- Closes the left end of a stepped bench instrument, 530 mm deep. Datum: outer face x = 0, front y = 0, bench z = 0; inward is +x.
- Front and top panels, 1.2 mm thick with 2.4 mm outside bends, end against its inner face. Their outer line runs through (y, z) = (0, 38.5), (82.5, 121), (260, 121), (260, 280), (488, 280), (488, 401), (530, 401), then down to z = 383.
- The base meets it at z = 6, with M4 screws at x = 12, y = 30, 180, 340 and 500.
- Two rear covers and, between them, a tray's rear wall meet it at y = 530, with M4 screws at x = 12, z = 160, 272 and 215.
- Two 80 mm fans blow out at y = 131 and 225, z = 64. Fingers must stay out.
- A recessed switch needs a 51 x 95 mm opening centred at y = 450.5, z = 90.
- Separate parts are welded to its inner face, and need no holes: eight M4 studs for the fans, two for the switch's pocket, one for earth, and a runner for the tray.
- Splashes and daily wiping. 100 a year.

The panel has to follow a stepped line and give the base and covers something to screw to. I cut it from 1.2 mm DC01 sheet and fold two 20 mm flanges inward, one below and one behind. It is powder coated once welded to its neighbours.

The outer corners have the same 2.4 mm radius as the folded panels, so the edges lie flush for welding. M4 threads cut in 1.2 mm sheet would have under two turns, so the flanges have 5.4 mm holes for pressed-in nuts.

In front of each fan are a centre hole and three rings of four curved slots, 63 mm across. The slots are 4 mm wide, too narrow for a finger, with 3.5 mm bridges between them. They leave about 1,300 mm² open per fan, but the centre hole and the inner ring, some 200 mm², face the fan's 32 mm hub. The air has about 1,100 mm², which throttles the flow. That is the price of cutting the guard in the panel itself.

The switch opening has 3 mm corners.

The model, in CadQuery:

```python
"""Left side."""

import math
import cadquery as cq

WIDTH, DEPTH, SHEET = 900, 530, 1.2
HALF = WIDTH / 2
SKIRT_Z, LIP_Z, DECK_Z, TOP_Z, SHOULDER_Z = 6, 38.5, 121, 280, 401
DECK_Y, WALL_Y, SHOULDER_Y = DECK_Z - LIP_Z, 260, 488
REAR_LIP_Z = 383
RETURN = 20
VENT_YS, VENT_Z, VENT_RINGS, VENT_SLOT, VENT_BRIDGE = (131, 225), 64, (10.5, 20, 29.5), 4, 3.5
POCKET_Y, POCKET_Z, POCKET_W, POCKET_H = 450.5, 90, 51, 95
SHELL_SCREWS = [(s * (HALF - 12), y) for s in (-1, 1) for y in (30, 180, 340, 500)]
CLINCH_HOLE = 5.4
COVER_SCREW_X = HALF - 12
COVER_ENDS, TRAY_SCREWS, UPPER_COVER_ENDS = ([(s * COVER_SCREW_X, z) for s in (-1, 1)] for z in (160, 215, 272))
COVER_SIDES = sorted(COVER_ENDS + TRAY_SCREWS + UPPER_COVER_ENDS)


def level(z):
    return cq.Workplane("XY", origin=(0, 0, z))


def facing(y):
    return cq.Workplane("XZ", origin=(0, y, 0))


def fold(plane, outer, inward, t, length):
    """A folded flange, centred on the plane: its outer face is at v = outer, the inside radius is t."""
    def v(depth):
        return outer + inward * depth

    return (
        plane.moveTo(RETURN, v(0))
        .lineTo(2 * t, v(0))
        .tangentArcPoint((0, v(2 * t)), relative=False)
        .lineTo(0, v(2 * t + 1))
        .lineTo(t, v(2 * t + 1))
        .lineTo(t, v(2 * t))
        .tangentArcPoint((2 * t, v(t)), relative=False)
        .lineTo(RETURN, v(t))
        .close()
        .extrude(length / 2, both=True)
    )


def pierce(plane, points, d):
    """Pins for the holes through the sheet that has one face on the plane."""
    return plane.pushPoints(points).circle(d / 2).extrude(3.1, both=True)


def profile(points):
    """A sheet with its outline through (y, z) or (y, z, corner radius)."""
    sheet = cq.Workplane("YZ").polyline([p[:2] for p in points]).close().extrude(SHEET)
    for y, z, radius in (p for p in points if len(p) == 3):
        sheet = sheet.edges(cq.selectors.NearestToPointSelector((SHEET / 2, y, z))).fillet(radius)
    return sheet


def arc_slot(r, start, end, width):
    """A round-ended slot along an arc about the x axis, angles in radians."""
    w = width / 2

    def at(radius, angle, along=0):
        return (radius * math.cos(angle) - along * math.sin(angle),
                radius * math.sin(angle) + along * math.cos(angle))

    middle = (start + end) / 2
    return (
        cq.Workplane("YZ")
        .moveTo(*at(r - w, start))
        .threePointArc(at(r - w, middle), at(r - w, end))
        .threePointArc(at(r, end, w), at(r + w, end))
        .threePointArc(at(r + w, middle), at(r + w, start))
        .threePointArc(at(r, start, -w), at(r - w, start))
        .close()
        .extrude(SHEET, both=True)
    )


def vent():
    """The cutter for one round vent, centred on the origin."""
    slots = cq.Workplane("YZ").circle(VENT_SLOT / 2).extrude(SHEET, both=True)
    for r in VENT_RINGS:
        gap = math.asin((VENT_BRIDGE + VENT_SLOT) / 2 / r)
        slot = arc_slot(r, gap, math.pi / 2 - gap, VENT_SLOT)
        for turn in (0, 90, 180, 270):
            slots = slots.union(slot.rotate((0, 0, 0), (1, 0, 0), turn))
    return slots


def side_panel():
    """A stepped side with its outer face at x = 0 and its flanges toward +x."""
    bend = 2 * SHEET
    low, rear = SKIRT_Z + bend, DEPTH - bend
    side = profile([(0, low), (rear, low), (rear, REAR_LIP_Z - 1), (rear - 1, REAR_LIP_Z - 1), (rear - 1, REAR_LIP_Z + 0.5), (DEPTH, REAR_LIP_Z + 0.5),
                    (DEPTH, SHOULDER_Z, bend), (SHOULDER_Y, SHOULDER_Z, bend), (SHOULDER_Y, TOP_Z, SHEET), (WALL_Y, TOP_Z, bend), (WALL_Y, DECK_Z),
                    (DECK_Y, DECK_Z, bend), (0, LIP_Z, bend)])
    side = side.union(fold(facing(DEPTH / 2), SKIRT_Z, 1, SHEET, DEPTH - 2 * bend - 1))
    side = side.union(fold(level((REAR_LIP_Z + low) / 2), DEPTH, -1, SHEET, REAR_LIP_Z - low - 2))
    slots = vent()
    for y in VENT_YS:
        side = side.cut(slots.translate((0, y, VENT_Z)))
    side = side.cut(pierce(level(SKIRT_Z), [(HALF + x, y) for x, y in SHELL_SCREWS if x < 0], CLINCH_HOLE))
    side = side.cut(pierce(facing(DEPTH), [(HALF + x, z) for x, z in COVER_SIDES if x < 0], CLINCH_HOLE))
    return side


pocket = (
    cq.Workplane("YZ")
    .center(POCKET_Y, POCKET_Z)
    .rect(POCKET_W, POCKET_H)
    .extrude(SHEET)
    .edges("|X")
    .fillet(3)
)

result = side_panel().cut(pocket)
```
